A service robot has two round decks, one above the other. Four of these parts hold up the upper deck, and with it the robot's head and payload.
- Lower deck: 10 mm aluminium, top face at z = 0. Upper deck: 6 mm aluminium, underside at z = 231 mm.
- Each deck has one 9 mm hole per part, in line, 300 mm from the robot's axis. A bolt can be reached from below the lower deck and from above the upper one.
- Load on one part: 220 N lengthways and 45 N sideways at the upper deck. Nothing else braces the decks.
- Cables pass close by and need somewhere to be tied.
- Dry indoor use. 40 a year.

The decks fix the length at 231 mm, and only the ends do any joining. I saw it from standard 30 × 30 mm slotted aluminium profile. Its 6.8 mm core is already the tapping size for M8, so each end only needs a thread, 20 mm deep.

With both ends clamped, the side load bends it by 45 N × 231 / 2 = 5.2 N·m. On a section modulus of about 2,700 mm³ that is 2 MPa, so strength settles nothing. The width does: a square end 30 mm wide sits flat on the deck and keeps the part upright, which a thin rod would not do without bracing.

The 8 mm slots along all four sides take clips for cable ties at any height.

The model, in OpenSCAD:

```openscad
// Frame post.

$fn = 96;
eps = 0.01;

QUARTERS = [0, 90, 180, 270];
DECK_LOW = 392;
DECK_T = 10;
DECK_TOP = DECK_LOW + DECK_T;
UPPER_LOW = 633;
POST_W = 30;
POST_CHAMFER = 1;
POST_SLOT = [8, 16, 2.2, 8];  // mouth, wide, lip, deep
POST_CORE = 6.8;
POST_L = UPPER_LOW - DECK_TOP;
POST_THREAD = [8, 20];  // diameter, depth

module post_slot() {
    half = POST_W / 2;
    mouth = POST_SLOT[0];
    wide = POST_SLOT[1];
    lip = POST_SLOT[2];
    deep = POST_SLOT[3];
    polygon([
        [half + eps, -mouth / 2],
        [half + eps, mouth / 2],
        [half - lip, mouth / 2],
        [half - lip, wide / 2],
        [half - deep + (wide - mouth) / 2, wide / 2],
        [half - deep, mouth / 2],
        [half - deep, -mouth / 2],
        [half - deep + (wide - mouth) / 2, -wide / 2],
        [half - lip, -wide / 2],
        [half - lip, -mouth / 2]
    ]);
}

// A 30 x 30 profile with an 8 mm slot in each side.
module post_outline() {
    difference() {
        hull() {
            square([POST_W, POST_W - 2 * POST_CHAMFER], center = true);
            square([POST_W - 2 * POST_CHAMFER, POST_W], center = true);
        }
        for (q = QUARTERS)
            rotate(q) post_slot();
    }
}

module post() {
    d = POST_THREAD[0];
    deep = POST_THREAD[1];
    difference() {
        linear_extrude(height = POST_L)
            difference() {
                post_outline();
                circle(d = POST_CORE);
            }
        // M8
        for (z = [-eps, POST_L - deep])
            translate([0, 0, z])
                cylinder(d = d, h = deep + eps);
    }
}

post();
```
